Two ring magnets, one above and one below, hold a pump's shaft at its height by pulling on this disc. 400 are needed a year.

- Heights are from the lower magnet's face. The upper magnet's face is at 6.8 mm. Both need a 0.4 mm gap.
- Each magnet has an inner pole from radius 13 to 22 mm and an outer pole from radius 29 mm outward. A spacer ring of bore radius 34 mm surrounds the disc.
- Shaft: a 12 mm stud below a shoulder at 9.6 mm, with a 0.5 mm shim under the shoulder. A nut clamps from below.
- A dry ball bearing of 17 mm bore and 30 mm outside has its underside at 9.3 mm, reached through the upper magnet's bore. The disc is the shaft's upward stop: it lands on the inner ring after 0.2 mm of travel.
- 30,000 rpm. Pull up to an estimated 810 N at that stop.
- The shaft assembly is balanced here, in the lower of two planes.
- Vacuum, no lubricant.

The disc has to conduct magnetic flux, run true at 30,000 rpm and survive dry landings. 42CrMo4 is magnetic, and nickel plating gives it a hard skin. It is turned, ground and then plated, since wobble comes straight out of the 0.4 mm gaps.

- **Radius 33 mm:** covers 4 mm of the outer pole and clears the spacer ring by 1 mm.
- **Thickness 6 mm:** flux crosses the disc outward between the poles. At radius 25.5 mm, with the balance holes taken off, (160 − 24) × 6 = 817 mm² of steel remains. The outer pole faces about 755 mm², so one magnet's flux passes freely.
- **Hub:** radius 10.5 mm, rising 2.7 mm above the disc. It reaches through the magnet to 0.2 mm below the bearing and touches only the inner ring.
- **Balance:** six M4 holes at radius 25.5 mm take screws. They lie over the coil, between the poles.
- **Speed:** the rim moves at 104 m/s. Stress at the bore is 0.825 × 7,850 × 104² = 70 MPa, far below this steel's yield.

The part in OpenSCAD (millimetres):

```openscad
// Thrust disc. z = 0 is its underside, 0.4 above the lower magnet's face.
// Names in _z are heights above the floor that the pump stands on.

$fn = 96;

disc_trim = [25.5, 6, 30];  // radius, count, start angle
trim_d = 4;
column_foot_z = 86;
touch_end_gap = 0.2;
bearing_h = 7;
shim_t = 0.5;
lower_bearing_z = column_foot_z - shim_t - 2 * bearing_h;
abutment_r = 10.5;
disc_r = 33;
disc_t = 6;
disc_z = 62.6;
stud_d = 12;
eps = 0.1;

disc_hub_z = lower_bearing_z - touch_end_gap;
disc_outside = [
    [disc_r, 0],
    [disc_r, disc_t],
    [abutment_r, disc_t],
    [abutment_r, disc_hub_z - disc_z]
];
disc_inside = [
    [stud_d / 2 + 0.01, disc_hub_z - disc_z],
    [stud_d / 2 + 0.01, 0]
];

module disc() {
    difference() {
        rotate_extrude()
            polygon(concat(disc_outside, disc_inside));

        for (i = [0 : disc_trim[1] - 1])
            rotate([0, 0, disc_trim[2] + i * 360 / disc_trim[1]])
                translate([disc_trim[0], 0, -eps])
                    cylinder(d = trim_d, h = disc_t + 2 * eps);
    }
}

disc();
```
